- Holds a welding torch in line with a robot's tool flange, with the torch cable coming through the middle.
- Datum: the front of an insulating disc on the flange; distances forward.
- Disc: Ø75, spigot Ø42 × 3, six M4 screws on Ø56, Ø4 glass-fibre dowel at radius 34, standing 4 out. The dowel is in line with a screw, and on the left when seen from the front with the torch's key down. The bracket must stay electrically separate from the flange, so each screw has an insulating bush, Ø6 outside.
- Torch: tail Ø24 from 7 to 89, shank Ø30 from 89 to 124, then a Ø40 shoulder with a key 5 wide and 4 long that sets its direction. A collar on the tail, at 71 to 87, must stay reachable.
- The torch weighs 1.4 kg, centre about 200 ahead.
- Spatter, heat, occasional knocks.
- 300 a year.

The bracket is a disc at the flange and a clamp ring round the shank, with the torch's tail between them. A closed tube would hide the collar, so I join the two with one arm underneath and leave the rest open.

The arm is about 18 × 18 mm. From its root to the torch's centre is about 170 mm: 1.4 × 9.81 × 0.17 = 2.3 N·m, or 2.4 MPa on 18³ / 6 = 972 mm³. That leaves plenty for knocks. It is sand cast in A356, light on the last axis, and aged to T6 for the notch and the screw seats.

The disc is Ø75 and 26 thick, with a Ø42 pilot, a Ø34 way for the cable and Ø6 holes for the bushes. The clamp ring is Ø44, bored Ø30 and slit 4 mm wide at the top, and one M5 screw closes it. A 5 mm notch in its front face takes the torch's key, so a new torch points the same way.

CAD program (CadQuery, mm):

```python
"""Torch bracket. x runs forward from the robot's wrist centre, so the front of the insulating disc is at x = 101; z is up, toward the slit."""

import math
import cadquery as cq

CLEAR = {3: 3.4, 4: 4.5, 5: 5.5, 6: 6.6, 8: 9, 10: 11, 12: 13.5, 14: 15.5}
DRAFT = 1  # on all castings
LEAD = 0.5  # lead-in chamfer
DRILL_POINT, REAM_SPARE = 140, 0.5  # a reamed hole is drilled so much deeper


def rise(height):
    """What the draft takes off over a height."""
    return height * math.tan(math.radians(DRAFT))


def box_corners(x0, x1, y0, y1, r):
    return [(x0, y0, r), (x1, y0, r), (x1, y1, r), (x0, y1, r)]


TOOL_DOWEL = (-34, 0)
MOUNT_D, MOUNT, CLAMP, CLAMP_R, TORCH_SHANK = 75, (101, 127), (192, 225), 22, 30
MOUNT_SEAT, CLAMP_SCREW, CLAMP_EAR, CLAMP_SEAT = 119.5, (208, 22.5), 9, 7
BUSH_D = 6
MOUNT_PILOT, TORCH_KEY = (42, 3), (5, 4)  # the insulator's spigot centres the bracket, and a key on the torch's shoulder clocks the neck
TORCH_ARM = [(112, -30, 3), (112, -38, 3), (122, -48, 5), (208, -48, 5), (226, -22, 3), (222, -12, 3), (195, -12, 3), (195, -30, 4)]


def polygon(corners):
    """A sketch through corners (x, y, radius), anticlockwise."""
    points = [(x, y) for x, y, _ in corners]
    sketch = cq.Sketch().polygon([*points, points[0]])
    for x, y, r in corners:
        sketch = sketch.vertices(cq.selectors.NearestToPointSelector((x, y, 0))).fillet(r).reset()
    return sketch


def both_ways(corners, height, edge=0):
    """A prism along y that narrows by the draft to both sides of y = 0, where its edges may be rounded."""
    half = cq.Workplane("XZ").placeSketch(polygon(corners)).extrude(height, taper=DRAFT)
    if edge:
        half = half.faces("<Y").edges().fillet(edge)
    return half.union(half.mirror("XZ"))


def barrel(d, flat, cast):
    """A round body along x with one flat, machined end; its cast end leans in by the draft to both sides of y = 0."""
    lean = cast + math.copysign(rise(d), flat - cast)
    wedge = (
        cq.Workplane("XY")
        .polyline([(flat, -d), (lean, -d), (cast, 0), (lean, d), (flat, d)])
        .close()
        .extrude(d, both=True)
    )
    rod = cq.Workplane("YZ", origin=(min(flat, cast) - 1, 0, 0)).circle(d / 2).extrude(abs(flat - cast) + 2)
    return rod.intersect(wedge)


def turned(profile, origin):
    """A round tool about an axis along x, from points (x, r)."""
    return cq.Workplane("XY", origin=origin).polyline(profile).close().revolve(360, (0, 0, 0), (1, 0, 0))


# casting
body = (
    barrel(MOUNT_D, MOUNT[0], MOUNT[1])
    .union(both_ways(TORCH_ARM, 9, 2))
    .union(barrel(2 * CLAMP_R, CLAMP[1], CLAMP[0]))
    .union(both_ways(box_corners(CLAMP[0] + 2, CLAMP[1] - 2, 8, 29, 5), CLAMP_EAR))
)

# insulator pilot
r, depth = MOUNT_PILOT[0] / 2, MOUNT_PILOT[1] + 0.5
body = body.cut(turned([(-1, 0), (-1, r + LEAD), (0, r + LEAD), (LEAD, r), (depth, r), (depth, 0)], (MOUNT[0], 0, 0)))

# cable bore
body = body.cut(cq.Workplane("YZ", origin=(MOUNT[0] + MOUNT_PILOT[1], 0, 0)).circle(34 / 2).extrude(25))

# screw holes and screw seats
body = body.cut(
    cq.Workplane("YZ", origin=(MOUNT[0] - 1, 0, 0)).polarArray(56 / 2, 0, 360, 6).circle(BUSH_D / 2).extrude(22)
).cut(
    cq.Workplane("YZ", origin=(MOUNT_SEAT, 0, 0)).polarArray(56 / 2, 0, 360, 6).circle(9 / 2).extrude(MOUNT[1] + 2 - MOUNT_SEAT)
)

# dowel hole
r, depth = 4 / 2, 6
drilled = depth + REAM_SPARE
tip = (r - 0.1) / math.tan(math.radians(DRILL_POINT / 2))
body = body.cut(
    turned(
        [(-1, 0), (-1, r), (depth, r), (depth, r - 0.1), (drilled, r - 0.1), (drilled + tip, 0)],
        (MOUNT[0], *TOOL_DOWEL),
    )
)

# clamp face
body = body.cut(cq.Workplane("YZ", origin=(CLAMP[1], 0, 0)).circle(CLAMP_R + 1).extrude(4))

# clamp bore
r = TORCH_SHANK / 2
body = body.cut(turned([(1, 0), (1, r + LEAD), (0, r + LEAD), (-LEAD, r), (-35, r), (-35, 0)], (CLAMP[1], 0, 0)))

# key notch
depth = TORCH_KEY[1] + 0.5
body = body.cut(cq.Workplane("YZ", origin=(CLAMP[1] - depth, 0, -18)).slot2D(14, TORCH_KEY[0], 90).extrude(depth + 1))

# clamp screw: seat, thread and clearance
screw = cq.Workplane("XZ", origin=(CLAMP_SCREW[0], -CLAMP_SEAT, CLAMP_SCREW[1]))
body = (
    body.cut(screw.circle(10 / 2).extrude(CLAMP_EAR + 7 - CLAMP_SEAT))
    .cut(screw.circle(5 / 2).extrude(-18))
    .cut(screw.circle(CLEAR[5] / 2).extrude(-6))
)

# slit
body = body.cut(cq.Workplane("XY", origin=(sum(CLAMP) / 2, 0, 30 - 17)).rect(48, 4).extrude(18))

result = body
```
